Behind the suction mouth of a small cleaning robot, something must gather the dirt that the side brushes throw in, and give way to bumps in the floor.

Measure from the middle of the mouth's rear edge, on the floor, in mm.

1. The mouth is 70 wide, in an underside 10 above the floor.
2. A holder clamps the part against that underside, in a gap of 0.8 that reaches about 6.5 back from the mouth. Two screws hold the holder, 3.5 behind the edge at 42.5 each side. Its pegs, 2 in diameter at the root and 1.7 at the tip, stand 4.1 behind the edge at 0 and 24 each side, and 6.8 ahead of it at 46 each side.
3. A brush turns 67 ahead and 86 out on each side. Its bristles reach 75 from there, and lie 1.5 thick on the floor at their tips. They must pass under the part.
4. It should catch dirt over about 100 of width without rubbing on a flat floor.
5. It meets grit, damp and daily bending. We need 50,000 a year.

It has to bend over bumps and spring back, so it is a TPE lip, injection moulded in one piece with its flange.

The lip is 1.2 mm thick at its root and ends 0.8 mm above the floor: close enough to stop crumbs, without rubbing. The middle runs straight behind the mouth for 67 mm. From there two wings lean forward at 45 degrees, to a total width of about 107 mm, and funnel the dirt inward.

The bristles first reach the wings about 41 mm from the middle. The lower edge therefore rises outward from 37 mm on: it is 1.8 mm up where they arrive, just over the 1.5 mm bristles, and 4.7 mm up at the ends. So the lip stops fine crumbs over only 74 mm of width. At 100 mm the gap is 4.1 mm: the width asked for is reached only for larger pieces, and smaller ones slip under the wings unless the brushes sweep them inward. The edge must therefore stop rising at 2.5 mm, 44 mm from the middle, and run level to the ends: the bristles are less than 2 mm high all along the wings, and still pass. That cuts the gap at 100 mm from 4.1 to 2.5 mm. Finer crumbs can still slip under there, since the bristles need most of that gap.

The flange is 1 mm thick in a gap of 0.8, so the holder squeezes it by up to a fifth near its screws. Over the 85 mm between them the holder is too thin for that: it bows down by about 0.2 mm, and the flange there hangs on its pegs. Five 2 mm holes drop over the pegs and stop the lip from pulling out.

CAD program (OpenSCAD, mm):

```openscad
/* Floor blade. A rubber lip with a flange that hangs on the holder's pegs; its wings rise, so that the bristles pass under them.
x runs rearward, y to the right and z up from the floor; the middle of the mouth's rear edge is at x = -16, y = 0. */

$fn = 96;

SIDES = [-1, 1];

function pair(x, y) = [for (side = SIDES) [x, side * y]];

DRAFT = 0.6;
BELLY_Z = 10;
BLADE_X = -15.6;
BLADE_Y = 33.5;
WING_X = -34.4;
WING_Y = 52.5;
BLADE_T = 1.2;
BLADE_Z = 0.8;
BLADE_FLANGE = 6;
BLADE_PEGS = [[-11.9, 0], each pair(-11.9, 24), each pair(-22.8, 46)];
BLADE_PEG_D = 2;
FLANGE_T = 1;
eps = 0.01;

// The corners of an outline that is symmetric about y = 0, from those of one half.
function mirrored(half) =
    concat(half, [for (i = [len(half) - 1 : -1 : 0]) [half[i].x, -half[i].y]]);

function inward(a, b) = let (d = b - a) [d.y, -d.x] / norm(d);

// A clockwise outline with every edge moved inward by d.
function inset(points, d) =
    let (n = len(points))
    [for (i = [0 : n - 1])
        let (
            p = points[i],
            n1 = inward(points[(i + n - 1) % n], p),
            n2 = inward(p, points[(i + 1) % n])
        )
        p + d * (n1 + n2) / (1 + n1 * n2)];

// A band of eight corners extruded down from z0, where it is true, to z1; it narrows on the way by the taper.
module drafted_band(points, z0, z1, taper = DRAFT) {
    n = len(points);
    low = inset(points, (z0 - z1) * tan(taper));
    // one wing, the middle, the other wing
    cap = [[0, 1, 2], [0, 2, 3], [0, 3, 4], [0, 4, 7], [4, 5, 6], [4, 6, 7]];
    polyhedron(
        points = concat(
            [for (p = points) [p.x, p.y, z0]],
            [for (p = low) [p.x, p.y, z1]]
        ),
        faces = concat(
            cap,
            [for (t = cap) [n + t[2], n + t[1], n + t[0]]],
            [for (i = [0 : n - 1]) let (j = (i + 1) % n) [j, i, n + i]],
            [for (i = [0 : n - 1]) let (j = (i + 1) % n) [j, n + i, n + j]]
        )
    );
}

function blade_edge(back, short) = [
    [BLADE_X + back, BLADE_Y + 0.414 * back],
    [WING_X + 0.707 * (back + short), WING_Y + 0.707 * (back - short)]
];

// The strip between two distances behind the blade's front face.
function blade_band(near, far, short = 0) =
    let (a = blade_edge(near, short), b = blade_edge(far, short))
    mirrored([a[0], a[1], b[1], b[0]]);

module blade() {
    difference() {
        union() {
            drafted_band(blade_band(0, BLADE_T), BELLY_Z, BLADE_Z);
            translate([0, 0, BELLY_Z - FLANGE_T])
                linear_extrude(FLANGE_T)
                    polygon(blade_band(0.5, BLADE_FLANGE, 6));
        }

        // peg holes
        for (at = BLADE_PEGS)
            translate([at.x, at.y, BELLY_Z - FLANGE_T - eps])
                cylinder(d = BLADE_PEG_D, h = FLANGE_T + 2 * eps);

        // rise of the wings
        for (side = SIDES)
            translate([-40, 0, 0])
                rotate([90, 0, 90])
                    linear_extrude(40)
                        polygon([[side * 34, 0], [side * 56, 5.6], [side * 56, 0]]);
    }
}

blade();
```
